The outlet head of a fogging robot is pushed by hand onto a smooth PVC mast of 65 mm diameter, and one ring between them has to keep the fog in, at about 200 Pa, and hold the head by friction while still letting it be turned. The ring lies in a recess in the head's underside, 74 mm in diameter and 9 mm deep from the lower face, which is open below with free room round the mast; the mast's end, tapered by 1 mm over 3 mm, stops on the recess's floor. A spigot of the head reaches 30 mm down into the mast's bore; it centres the head and keeps it from being levered off. Disinfectant with dilute peroxide or hypochlorous acid wets it, and 1,000 are used a year.

Between mast and recess lies a gap of 4.5 mm all round. A plain rubber ring that is a little too thick for it both seals and grips, so no lip or groove is needed, and the ring can be cut from extruded tube. EPDM withstands the disinfectants named.

Free, the ring measures 64.2 mm inside and 74.8 mm outside, a wall of 5.3 mm. Fitted, its lower 6 mm are squeezed by 0.8 mm, or 15 %; along the top 3 mm the mast's taper widens the gap to 5.5 mm, and the squeeze fades to nothing. That is ample against 200 Pa, and with silicone grease the head still goes on and turns by hand.

The length is 9 mm, the recess's depth. Rubber keeps its volume, so the squeezed ring fills some of the room at the taper, grows to about 10.3 mm and bulges out below, where there is room. The mast's taper leads it in without rolling the edge.

The model, in build123d:

```python
"""Mast seal. Drawn free; it is fitted with silicone grease."""

from build123d import *

MAST_D = 65
SEAL_D, SEAL_H, SEAL_SQUEEZE = 74, 9, 0.4  # 15 % in all


def half_section(*points):
    """A closed outline of (r, z) corners, to be turned about z."""
    with BuildSketch(Plane.XZ) as section:
        Polygon(*points, align=None)
    return section.sketch


def ring_section(inner, outer, low, high):
    return half_section((inner, low), (outer, low), (outer, high), (inner, high))


with BuildPart() as seal:
    revolve(ring_section(MAST_D / 2 - SEAL_SQUEEZE, SEAL_D / 2 + SEAL_SQUEEZE, 0, SEAL_H), Axis.Z)

result = seal.part
```
